Please design the cover that keeps cement dust out of the end stop round a robot's turning joint. Sizes are from the joint's axis and the underside of the base.

The cover stands on a flat deck at height 100 that reaches out to radius 442, but only to 430 at four pockets for the foot bolts, each 210 wide and midway between front, sides and rear. An upright wall stands 441 behind the axis. Inside, the stop's fixed walls fill a cone from radius 414 at height 100 to 377 at height 302, and a tipping lever rises past that height, at most 336 from the axis there when a hard stop tips it furthest.

Above, the turning column carries screw heads down to height 306 at radius 357, and a hanging rim at radius 475 whose lower edge is at 288. Outside the deck the base falls away. The column stays on for service, yet the cover must come off. We build 1,000 robots a year.

A one-piece ring could never come off under the column, so the cover is three equal segments with 1 mm seams. Each, the rear two once slid round clear of the wall, is drawn outward, dropped 20 mm past the deck's edge, and then passes under the hanging rim.

The wall slopes from radius 420 at the deck to 383 at the top, outside the stop's walls. The slope also lets the pressing leave its punch. The top turns inward to radius 338, which clears the lever by 2 mm, and its upper face at 304 runs 2 mm under the screw heads. The foot flange ends at 439, inside the rear wall. It overhangs the four pockets by 9 mm, and still rests on 6 mm of deck there; the screws stand clear of them.

Half-hard 1050 aluminium, 2 mm thick, takes the double curve. One tool presses all 3,000 a year, and two M5 screws hold each segment from above.

The model, in FreeCAD:

```python
"""Base cover."""

import math

import FreeCAD as App
import Part
from FreeCAD import Vector

CLEARANCE = {5: 5.5}


def polar(radius, angle, about=(0, 0)):
    return about[0] + radius * math.cos(math.radians(angle)), about[1] + radius * math.sin(math.radians(angle))


def circle_of(count, d, first=0):
    return [polar(d / 2, first + 360 * k / count) for k in range(count)]


DECK_Z = 100
COVER_T, COVER_LINE = 2, [(338, 302), (383, 302, 10), (420, DECK_Z, 4), (439, DECK_Z)]  # its inside
COVER_BOLTS = circle_of(6, 864, -30)
COVER_TURNS, COVER_SEAM = (0, 120, 240), 1  # three segments, which come off under the column


def outline(points):
    """A face in XZ, on the -X side, through corners (radius, z) or (radius, z, corner radius)."""
    bends = []
    for before, here, after in zip(points[-1:] + points[:-1], points, points[1:] + points[:1]):
        corner = Vector(-here[0], 0, here[1])
        if len(here) == 2:
            bends.append([corner])
            continue
        a, b = ((Vector(-p[0], 0, p[1]) - corner).normalize() for p in (before, after))
        half = a.getAngle(b) / 2
        leg, rise = here[2] / math.tan(half), here[2] / math.sin(half) - here[2]
        bends.append([corner + a * leg, corner + (a + b).normalize() * rise, corner + b * leg])
    edges = []
    for bend, following in zip(bends, bends[1:] + bends[:1]):
        if len(bend) == 3:
            edges.append(Part.Arc(*bend).toShape())
        edges.append(Part.LineSegment(bend[-1], following[0]).toShape())
    return Part.Face(Part.Wire(edges))


def cover_lines():
    """The corners of the cover's inner and outer face, from the bore to the rim."""
    (r0, top), (r1, _, knee), (r2, low, foot), (r3, _) = COVER_LINE
    shift = COVER_T * math.tan(math.atan2(top - low, r2 - r1) / 2)
    return COVER_LINE, [(r0, top + COVER_T), (r1 + shift, top + COVER_T, knee + COVER_T), (r2 + shift, low + COVER_T, foot - COVER_T), (r3, low + COVER_T)]


def cover_segment():
    """The wedge that one segment fills, half a seam clear of its neighbours."""
    half = math.radians(COVER_TURNS[1] / 2)
    apex = COVER_SEAM / 2 / math.sin(half)
    reach = 1000
    x, y = apex + reach * math.cos(half), reach * math.sin(half)
    corners = [Vector(apex, 0, 0), Vector(x, -y, 0), Vector(x, y, 0), Vector(apex, 0, 0)]
    return Part.Face(Part.makePolygon(corners)).extrude(Vector(0, 0, 400))


def cover_holes():
    return [Part.makeCylinder(CLEARANCE[5] / 2, COVER_T + 1, Vector(x, y, DECK_Z - 0.5)) for x, y in COVER_BOLTS[:2]]


inner, outer = cover_lines()
cover = outline(inner + outer[::-1]).revolve(Vector(0, 0, 0), Vector(0, 0, 1), 360)
cover = cover.common(cover_segment())
for hole in cover_holes():
    cover = cover.cut(hole)

result = cover
Part.show(result)
```
